Handle body of a battery-powered demonstration hand, held in the user's fist. 200 a year. Datum: mouth and axis; the control panel faces 0°.

- A wrist collar, 46.65 mm across, enters 21 mm. Four M2 screws at 0, 90, 180 and 270°, 17 mm in, each clamp a 5 × 2 mm steel sleeve on it. Pull: 300 N.
- Two switches, 6 × 6 mm, at 90 and 270°, 43 mm in, stand 18.3 mm from the axis under 14 mm buttons. Each has a 1.2 mm lead, held beside its legs.
- Panel 43 × 16 × 1.6 mm, centred 75 mm in, face 28.5 mm from the axis.
- Below it, the charger, a 39.8 × 12.8 mm board with USB socket and power key, underside at 20.4 mm. Three 2.2 mm screws: two at 65.6 mm, one at 83.4 mm in, all 3.6 mm off centre. They also clamp the wrist's 3 mm lead under the board, 79.2 mm in.
- Battery cradle, 45.6 mm across, starts 100.7 mm in; 6.4 mm slots at 0 and 180°.
- End cap at 157 mm; two 2.2 mm screws at 0 and 180°, 22.6 mm from the axis.
- At most 60 mm across.

The tube has to carry a 300 N pull and hold a board, switches and battery without loose brackets. At 200 a year I print it in PA12 powder: bridges and switch bosses grow inside the bore, where they would trap a straight mould core.

The skin is 53 mm across with diamonds 0.6 mm deep for grip. Over the 46 mm bore the wall is 3.5 mm at their peaks. The mouth opens to 47 mm for the collar. Each steel sleeve bears on about 1.8 mm of wall: 75 N / (5 × 1.8) = 8 MPa, which suits nylon better than a bare M2 thread.

A raised plinth brings the panel to 28.5 mm. Its 40.4 × 13.4 mm opening lets the board through, and the ledge round it carries the panel. The board is screwed to bridges 6 mm thick, so plugging forces stay off the panel.

Two 6 mm ribs take the cap's screws and guide the cradle, which lands on a 42 mm ring.

CAD program (CadQuery, mm):

```python
"""Tube. The origin is on the axis at the mouth; the tube runs along -x, and the panel (0°) faces -z."""

import math
import cadquery as cq

SIDE = 0.1  # small allowance: the smooth lands stand this proud, and the sleeves' holes are this much under size
PRINT_PLAY = 0.2  # at each side of what goes into a printed pocket
LEAD_IN = 0.3
TAPPING_PILOT = 1.75
SPIGOT_D = 47
COLLAR_L = 21
COLLAR_SCREW_X = -17
SLEEVE_D = 5
TUBE_D = 53
TUBE_L = 157
TUBE_BORE = 46
DIAMONDS = 32
DIAMOND_L = 5.4
DIAMOND_H = 0.6
MOUTH_BAND = 1.2
CAP_SCREW_R = 22.6
RIB_W = 6
BUTTON_X = -43
BUTTON_D = 14
RECESS_D = 17
RECESS_FLOOR = 22.7
BUTTON_RING_D = 21
BUTTON_LUG = (2, 1.6, 1.5)  # length, width, gap between the two
SWITCH_W = 6
SWITCH_FLOOR = 18.3
LEG_GRID = (6.5, 4.5)
LEG_L = 3.5
LEG_SLOT = 1.6
PLINTH_X, PLINTH_L, PLINTH_W, PLINTH_TOP = -75, 48, 21, 28.5
PLINTH_STEP, PLINTH_STEP_DROP = 0.8, 1.8
PANEL_L, PANEL_W, PANEL_T, PANEL_LEDGE = 43, 16, 1.6, 1.3
USB_H = 6.5
FIELD_DEPTH = 0.4
CHARGER_T = 1.2
CHARGER_DROP, CHARGER_SCREWS = FIELD_DEPTH + USB_H, [(9.4, 3.6), (9.4, -3.6), (-8.4, 3.6)]  # two screws stand beside the socket
BRIDGES, BRIDGE_T = [((6.9, 12.4), (-20, 20)), ((-10.9, -5.7), (1, 20))], 6  # printed in the tube, they carry the charger: along and across the panel
HANDLE_LEAD_D, LEAD_SQUEEZE, SADDLE_X, SADDLE_Y, SADDLE_LIP = 3, 0.4, -4.2, (0, 6), 1.2  # the charger's screws clamp the wrist's lead in a saddle
CLIP_X = (-9, -6.5)
CLIP_W = 3.8
CLIP_H = 2.2
CLIP_GAP = 1
BATTERY_X = -102.2
CRADLE_WALL = 1.5


def polar(r, degrees):
    return r * math.cos(math.radians(degrees)), r * math.sin(math.radians(degrees))


def block(xs, ys, zs):
    size = [abs(b - a) for a, b in (xs, ys, zs)]
    return cq.Workplane("XY").box(*size, centered=False).translate((min(xs), min(ys), min(zs)))


def rod(d, start, way, length):
    return cq.Workplane(obj=cq.Solid.makeCylinder(d / 2, length, cq.Vector(*start), cq.Vector(*way)))


def turned(profile):
    """A body of revolution about x through points (x, diameter)."""
    return cq.Workplane("XY").polyline([(x, d / 2) for x, d in profile]).close().revolve(360, (0, 0, 0), (1, 0, 0))


def rounded(length, width, r):
    return cq.Sketch().rect(length, width).vertices().fillet(r)


def diamond_bar(start, length):
    """A bar along -x whose skin is a relief of four-sided diamonds."""
    bands = round(2 * length / DIAMOND_L)

    def corner(i, j):
        y, z = polar(TUBE_D / 2 - DIAMOND_H * ((i + j) % 2), 180 * j / DIAMONDS)
        return cq.Vector(start - length * i / bands, y, z)

    around = range(2 * DIAMONDS)
    facets = [[corner(i, j) for j in around] for i in (0, bands)]
    for i in range(bands):
        for j in around:
            cell = [corner(i, j), corner(i + 1, j), corner(i + 1, j + 1), corner(i, j + 1)]
            a, b, c, d = cell[1:] + cell[:1] if (i + j) % 2 else cell
            facets += [[a, b, d], [b, c, d]]
    faces = [cq.Face.makeFromWires(cq.Wire.makePolygon(points, close=True)) for points in facets]
    return cq.Workplane(obj=cq.Solid.makeSolid(cq.Shell.makeShell(faces)))


def turn_x(degrees):
    return cq.Location((0, 0, 0), (1, 0, 0), degrees)


BUTTON_SIDES = [turn_x(turn) * cq.Location((BUTTON_X, 0, 0)) for turn in (-90, 90)]  # z points out of the tube
PANEL_SIDE = turn_x(180) * cq.Location((PLINTH_X, 0, PLINTH_TOP))
CHARGER_BACK, BOSS_FACE = -CHARGER_DROP - CHARGER_T, SWITCH_FLOOR - 1.5


def cap_screw_ribs(xs):
    inner = CAP_SCREW_R - RIB_W / 2
    return [block(xs, (-RIB_W / 2, RIB_W / 2), (side * inner, side * TUBE_D)) for side in (-1, 1)]


def charger_seat():
    """A bridge beside the socket, a bracket beside the key, and the saddle for the wrist's lead, in the panel's frame"""
    heights, half = (CHARGER_BACK - BRIDGE_T, -PANEL_T), HANDLE_LEAD_D / 2
    seat = block((SADDLE_X - half, SADDLE_X + half + SADDLE_LIP), SADDLE_Y, heights)
    for xs, ys in BRIDGES:
        seat = seat.union(block(xs, ys, heights))
    seat = seat.cut(block((SADDLE_X - half, SADDLE_X + half), SADDLE_Y, (CHARGER_BACK - HANDLE_LEAD_D + LEAD_SQUEEZE, 0)))
    for x, y in CHARGER_SCREWS:
        seat = seat.cut(rod(TAPPING_PILOT, (x, y, 0), (0, 0, -1), PLINTH_TOP))
    return seat


def switch_boss():
    """Stands in the bore behind a button, with the clip for its lead"""
    y, heights = LEG_GRID[1] / 2, (BOSS_FACE - CLIP_H, BOSS_FACE)
    return (
        rod(RECESS_D + 3, (0, 0, BOSS_FACE), (0, 0, 1), 10)
        .union(block(CLIP_X, (y - CLIP_W / 2, y + CLIP_W / 2), heights))
        .cut(block(CLIP_X, (y - CLIP_GAP / 2, y + CLIP_GAP / 2), heights))
    )


cradle_stop = BATTERY_X + CRADLE_WALL
# the bore, with what stands in it
room = turned([(1, 0), (1, SPIGOT_D + 2.8), (-0.4, SPIGOT_D), (-COLLAR_L, SPIGOT_D), (-COLLAR_L, TUBE_BORE), (cradle_stop + 2, TUBE_BORE), (cradle_stop + 2, TUBE_BORE - 4),
               (cradle_stop, TUBE_BORE - 4), (cradle_stop, TUBE_BORE), (-TUBE_L - 1, TUBE_BORE), (-TUBE_L - 1, 0)])
for rib in cap_screw_ribs((-TUBE_L - 1, cradle_stop)):
    room = room.cut(rib)
for side in BUTTON_SIDES:
    room = room.cut(cq.Workplane(obj=switch_boss().val().moved(side)))
room = room.cut(cq.Workplane(obj=charger_seat().val().moved(PANEL_SIDE)))

plinth = (
    cq.Workplane(cq.Plane(PANEL_SIDE))
    .placeSketch(rounded(PLINTH_L, PLINTH_W, 5))
    .extrude(TUBE_BORE / 2 - PLINTH_TOP - 1)
    .edges("<Z")
    .fillet(PLINTH_STEP_DROP - SIDE)
)
plinth = plinth.union(
    cq.Workplane(cq.Plane(PANEL_SIDE))
    .workplane(offset=-PLINTH_STEP_DROP)
    .placeSketch(rounded(PLINTH_L + 2 * PLINTH_STEP, PLINTH_W + 2 * PLINTH_STEP, 5 + PLINTH_STEP))
    .extrude(TUBE_BORE / 2 - PLINTH_TOP - 1)
)
lands = rod(TUBE_D + 2 * SIDE, (0, 0, 0), (-1, 0, 0), TUBE_L).intersect(rod(BUTTON_RING_D, (BUTTON_X, -TUBE_D, 0), (0, 1, 0), 2 * TUBE_D))
band = turned([(0, 0), (0, TUBE_D - DIAMOND_H), (-LEAD_IN, TUBE_D + SIDE), (-MOUTH_BAND, TUBE_D + SIDE), (-MOUTH_BAND, 0)])

openings = (
    cq.Workplane(cq.Plane(PANEL_SIDE))
    .placeSketch(rounded(PANEL_L + 2 * PRINT_PLAY, PANEL_W + 2 * PRINT_PLAY, 3 + PRINT_PLAY))
    .extrude(PANEL_T, both=True)
)
openings = openings.union(
    cq.Workplane(cq.Plane(PANEL_SIDE))
    .placeSketch(rounded(PANEL_L - 2 * PANEL_LEDGE, PANEL_W - 2 * PANEL_LEDGE, 1.5))
    .extrude(CHARGER_BACK)
)
for side in BUTTON_SIDES:
    recess = (
        cq.Workplane(cq.Plane(side))
        .workplane(offset=RECESS_FLOOR)
        .circle(RECESS_D / 2)
        .extrude(5)
        .moveTo(-BUTTON_D / 2, 0)
        .rect(2 * BUTTON_LUG[0] + 1, 2 * BUTTON_LUG[1] + BUTTON_LUG[2] + 0.6)
        .extrude(5)
    )
    switch = (
        cq.Workplane(cq.Plane(side))
        .workplane(offset=SWITCH_FLOOR)
        .rect(SWITCH_W + 2 * PRINT_PLAY, SWITCH_W + 2 * PRINT_PLAY)
        .extrude(5)
    )
    legs = (
        cq.Workplane(cq.Plane(side))
        .workplane(offset=RECESS_FLOOR)
        .rarray(LEG_GRID[0], 1, 2, 1)
        .rect(LEG_SLOT, SWITCH_W + 2 * PRINT_PLAY)
        .extrude(SWITCH_FLOOR - RECESS_FLOOR - LEG_L)
    )
    openings = openings.union(recess).union(switch).union(legs)
for turn in range(0, 360, 90):
    sleeve = rod(SLEEVE_D - SIDE, (COLLAR_SCREW_X, SPIGOT_D / 2 - 1, 0), (0, 1, 0), 6)
    openings = openings.union(sleeve.rotate((0, 0, 0), (1, 0, 0), turn))
for side in (-1, 1):
    openings = openings.union(rod(TAPPING_PILOT, (-TUBE_L, 0, side * CAP_SCREW_R), (1, 0, 0), 9))

tube = (
    diamond_bar(-MOUTH_BAND, TUBE_L - MOUTH_BAND)
    .union(band)
    .union(plinth)
    .union(lands)
    .cut(room)
    .cut(openings)
)

result = tube
```
